The most-used button of an electronic pipette passes a thumb's press to a switch on the board behind it. Forward from the board, the switch body is 4.2 x 2.8 mm and 1.3 mm high, its plunger ends at 1.9 mm and moves 0.3 mm at 2 N; the shell has a round hole, about 8.8 mm across at its outer face 7.5 mm forward, and the hole's 11 mm wide rim ends inside at 2.2 mm. The button must not fall out or rattle much, and is wiped with ethanol. 3,000 pipettes are made a year, with one such button each.

The button is a moulded PC-ABS cap, 8.4 mm across, with about 0.15 mm of play all round in its hole and the same draft as the hole. Its domed crown, of 12 mm radius, peaks 9.2 mm from the board, so it stands well proud of the shell for the thumb to find.

A flange 10.4 mm across and 1 mm thick lies behind the hole's rim and keeps the button in. It has 0.2 mm of float, so the shell never preloads the switch. Its back is 1 mm from the board, which leaves 0.7 mm at full press.

The cap is hollow, with a 1.2 mm side wall. The 6 mm room inside clears the switch body's 5 mm diagonal. A central stem, 1.8 mm across at its end, just touches the plunger. The tool parts at the flange.

The part in FreeCAD (millimetres):

```python
"""Start button. The board's face lies at y = 0, and forward is -y."""

import math
import FreeCAD as App
import Part
from FreeCAD import Vector

DRAFT = 0.6
FACE_Y = -7.7
SEAT_Y = -2
START_D = 8.4
SWITCH_H = 1.9


def post(d, y0, y1, draft=DRAFT):
    """A round post or core pin along y, d across at y0 and widening toward y1."""
    length = abs(y1 - y0)
    grow = length * math.tan(math.radians(draft))
    return Part.makeCone(d / 2, d / 2 + grow, length, Vector(0, y0, 0), Vector(0, y1 - y0, 0))


crown = Part.makeSphere(12, Vector(0, FACE_Y - 1.5 + 12, 0))

cap = post(START_D, FACE_Y - 3, SEAT_Y + 1).common(crown)
flange = Part.makeCylinder(START_D / 2 + 1, 1, Vector(0, SEAT_Y, 0), Vector(0, 1, 0))
cap = cap.fuse(flange).removeSplitter()
hollow = post(START_D - 2 * 1.2, FACE_Y - 3, SEAT_Y + 1, 1)
cap = cap.cut(hollow.common(crown.translated(Vector(0, 1.6, 0))))
stem = post(1.8, -SWITCH_H, FACE_Y - 3).common(crown)
cap = cap.fuse(stem).removeSplitter()

result = cap
Part.show(result)
```
